Customers reorder our gearbox by size and ratio, so both must be readable on the box for as long as it runs. The place is the front, a flat painted iron face 140 square. From its centre, a filling plug's recess takes up a circle of 15, and four M10 holes sit on a 110 square; keep clear of all of them and go above the plug. The face gets hot, sees oil and dust, and is wiped down now and then. Nothing pulls on the part. We'd rather not drill the housing, which is sealed for life. 600 a year.

Self-adhesive polyester film needs no holes in a sealed housing, and it stands oil and wiping. At 0.2 thick it lies nearly flush.

I make it 60 x 35. Centred 37 above the plug, it runs from 19.5 to 54.5 up the face and 30 to each side, so it clears the plug's recess by 12 and stays well inside the screw holes. That is room enough for size and ratio in large figures.

The corners have a 2 mm radius, because a square corner is the first thing to lift when a rag catches it. It is printed and cut on a steel-rule die, which is cheap enough for 600 a year.

CAD program (CadQuery, mm):

```python
"""Label. The origin is the middle of its glued back, 37 above the centre of the front face; Y points up and Z out of the face."""

import cadquery as cq

LABEL_W = 60
LABEL_H = 35
LABEL_R = 2
LABEL_T = 0.2

label = (
    cq.Workplane("XY")
    .rect(LABEL_W, LABEL_H)
    .extrude(LABEL_T)
    .edges("|Z")
    .fillet(LABEL_R)
)

result = label
```
